In the hip joint of a load-carrying exoskeleton, this shaft joins an 18.8 mm thick tongue, bored 15 mm, to the inner rings of two needle bearings, one on each side. The rings are 15 mm in bore, 20 mm outside and 13 mm wide. A sideways moment of 156 N m loads the bearings at 16 mm either side of the tongue's middle, while the joint swings through 120°. Tongue and rings must be clamped together and turn with the shaft. On one side an encoder board lies 5.3 mm beyond the ring's end and reads a magnet of 6 x 2.5 mm that turns with the shaft; on the other a 4 mm end cap takes a countersunk M6 x 16 screw. The joint is greased but sees hose water. Forty are needed a year.

The 156 N m put 156 / 0.032 = 4.9 kN on each bearing. That force acts 6.6 mm outside the tongue's face, so the shaft bends with 32 N m. At the far face the M6 thread hollows it, which leaves a modulus of 323 mm³ and 100 MPa. Stainless 303 bears that, resists the water and turns well from bar.

The body is 14.99 mm, to slide into the rings and tongue. It is 44.3 mm long, 0.5 mm less than the stack of 44.8 mm, so the end screw pulls the cap against the ring and not against the shaft. The thread is 14 mm deep.

A head of 19 mm bears on the near ring and stays inside its 20 mm outside diameter. It is 2.5 mm thick, and a pocket of 6.1 x 2.5 mm sinks the magnet flush, 2.8 mm from the board.

The part in build123d (millimetres):

```python
"""Hip shaft, along z with its head up. The head's underside, on the near ring's end, is z = 0; the tongue's middle is z = -22.4."""

import math
from build123d import *

FLEX_TONGUE_T = 18.8
BEARING_D = 15
RING_W = 13
SHAFT_HEAD_D = 19
SHAFT_HEAD_T = 2.5
MAGNET_D, MAGNET_T = 6, 2.5
LEAD = 0.5
PIN_HEAD_T = 2.5
END_THREAD = 14
Z = Vector(0, 0, 1)
DOWN = (Align.CENTER, Align.CENTER, Align.MAX)
CUT = Mode.SUBTRACT
PITCH = {3: 0.5, 4: 0.7, 5: 0.8, 6: 1, 8: 1.25}


def polar(radius, angle):
    return Vector(radius * math.cos(math.radians(angle)), radius * math.sin(math.radians(angle)))


def facing(spot, out):
    """A frame at the spot whose z points out of the work."""
    return Plane(origin=spot, z_dir=out).location


def arcs(points, closed=True):
    """For each corner (x, y), rounded corner (x, y, r) or hub (x, y, r, any fourth value): its arc's centre, radius, first heading and turn; a turn to the right is negative."""
    spots, hubs = [Vector(p[0], p[1]) for p in points], [p[2] if len(p) > 3 else 0 for p in points]
    headings = []
    for a, b, ra, rb in zip(spots, spots[1:] + spots[:1], hubs, hubs[1:] + hubs[:1]):
        headings.append(math.degrees(math.atan2((b - a).Y, (b - a).X) - math.asin(max(-1, min(1, (rb - ra) / (b - a).length)))))
    if not closed:
        headings[-1] = headings[-2]
    found = []
    for k, point in enumerate(points):
        before = headings[k - 1] if closed or k else headings[0]
        turn = (headings[k] - before + 180) % 360 - 180
        if hubs[k]:
            found.append((spots[k], hubs[k], before, turn % math.copysign(360, hubs[k])))
        else:
            radius = math.copysign(point[2], turn) if len(point) > 2 else 0
            found.append((spots[k] + polar(radius / math.cos(math.radians(turn / 2)), before + turn / 2 + 90), radius, before, turn))
    return found


def along(arc, aside=0):
    """Start, middle and end of an arc, moved aside to the right; a sharp corner is one point."""
    centre, radius, heading, turn = arc
    return [centre + polar(radius + aside, heading + turn * part - 90) for part in ((0, 0.5, 1) if radius else (0,))]


def face_through(runs):
    edges = []
    for run, following in zip(runs, runs[1:] + runs[:1]):
        if len(run) == 3:
            edges.append(Edge.make_three_point_arc(*run))
        if (following[0] - run[-1]).length > 1e-6:
            edges.append(Edge.make_line(run[-1], following[0]))
    return Face(Wire(edges))


def outline(points, grown=0):
    """The face inside lines and arcs."""
    return face_through([along(arc, grown) for arc in arcs(points)])


def holes(spots, out, diameter, depth, lead=0):
    """Holes into the face that looks along out, with a chamfer or countersink of that depth."""
    with Locations(*[facing(spot, out) for spot in spots]):
        Cylinder(diameter / 2, depth, align=DOWN, mode=CUT)
        if lead:
            Cone(diameter / 2, diameter / 2 + lead, lead, align=DOWN, mode=CUT)


def tapped(spots, out, size, depth, pitch=None):
    """Blind threads, drilled three pitches deeper."""
    pitch = pitch or PITCH[size]
    holes(spots, out, size, depth)
    holes(spots, out, size - pitch, depth + 3 * pitch)


def spin(profile):
    """Revolves a profile of (radius, z) points about z."""
    with BuildSketch(Plane.XZ) as sketch:
        add(outline(profile))
    revolve(sketch.sketch, Axis.Z)


def headed(diameter, length, head):
    r = diameter / 2
    return [(0, -length), (r - LEAD, -length), (r, LEAD - length), (r, 0), (head / 2, 0), (head / 2, PIN_HEAD_T - LEAD), (head / 2 - LEAD, PIN_HEAD_T), (0, PIN_HEAD_T)]


tongue = FLEX_TONGUE_T

length = tongue + 2 * RING_W - 0.5
with BuildPart() as part:
    spin(headed(BEARING_D - 0.01, length, SHAFT_HEAD_D))
    tapped([(0, 0, -length)], -Z, 6, END_THREAD)
    holes([(0, 0, SHAFT_HEAD_T)], Z, MAGNET_D + 0.1, MAGNET_T)

result = part.part
```
